- The contact face on a robot's nose through which a charging station feeds its battery: 10 A at 29.2 V, several times a day.
- Two are used side by side, centres 66 mm apart, on an insulating block with a raised face of 130 x 36 mm.
- The station's sprung contact has a 6 mm tip. It may land up to 18 mm to either side of the pad's centre and 8 mm above or below it, and it slides a little as the robot settles.
- Behind the pad, two metal sleeves of 8 mm diameter, 30 mm apart on the level centre line, press on its back, and the outer one leads the current away. An M4 screw runs through each.
- Nothing may stand proud of the face.
- Yearly need: 200.

Copper carries the 10 A with hardly any heat. Bare copper would tarnish where the contact lands, so the pad is nickel plated, 10 µm thick.

The station's scatter sets the face. 18 mm plus half the tip is 21 mm, and the pad reaches 25 mm each way; in height 11 mm is needed and 13 mm is there. At 50 x 26 mm, two pads leave 16 mm of insulator between them.

The screws come from behind, and the face is unbroken. Countersunk M4 screws in a 4 mm plate would lie flush, but where the contact lands: their heads are 9 mm wide and 15 mm from the centre, so on the centre line the tip would touch one from 7.5 mm out, and at 15 mm it would stand wholly on the screw and its socket, not on nickelled copper.

Blind M4 threads 5 mm deep draw the pad's back against the sleeves. Current then passes from metal to metal, whatever the plastic block does as it ages. The holes are 6.5 mm deep with a flat bottom, which gives a bottoming tap room for its lead. With 1.5 mm of copper left under the face, the pad is 8 mm thick.

The face lies 4 mm further forward than a 4 mm plate's, so the station's designer is asked to set its contact back by 4 mm. The block's designer is asked for M4 x 20 cap screws from behind, without nuts, each with a spring washer and thread locker, and drawn to 1.5 N m at most, as copper is soft. Sleeve, spring washer and terminal take 14, 0.9 and 1.6 mm, which leaves 3.5 mm of screw in the outer thread. The inner screw holds no terminal and would go in 5.1 mm, past the end of its thread; a plain washer of 0.8 mm under its head makes that 4.3 mm.

The outline, with 3 mm corners, is cut by water jet. The holes are drilled from behind, milled flat at the bottom and tapped; tumbling follows before the plating, and the threads are plugged while the pad is plated.

The model, in FreeCAD:

```python
"""Charging pad."""

import FreeCAD as App
import Part
from FreeCAD import Vector

PITCH = {2: 0.4, 3: 0.5, 4: 0.7, 5: 0.8, 6: 1, 8: 1.25}
PAD = (50, 26, 8)
PAD_PITCH = 30
PAD_TAP, PAD_DRILL = 5, 6.5  # depths of thread and hole, from the pad's back


def tapped(d, depth, drilled):
    """A blind tapped hole with a flat bottom that goes up from z = 0."""
    core = (d - PITCH[d]) / 2
    thread = Part.makeCylinder(d / 2, depth)
    return thread.fuse(Part.makeCylinder(core, drilled)).removeSplitter()


hole = tapped(4, PAD_TAP, PAD_DRILL)
pad = Part.makeBox(*PAD, Vector(-PAD[0] / 2, -PAD[1] / 2, 0))
corners = [e for e in pad.Edges if abs(e.CenterOfMass.z - PAD[2] / 2) < 1e-6]
pad = pad.makeFillet(3, corners)
for x in (-PAD_PITCH / 2, PAD_PITCH / 2):  # in its back; the face stays whole
    pad = pad.cut(hole.translated(Vector(x, 0, 0)))

result = pad.removeSplitter()
Part.show(result)
```
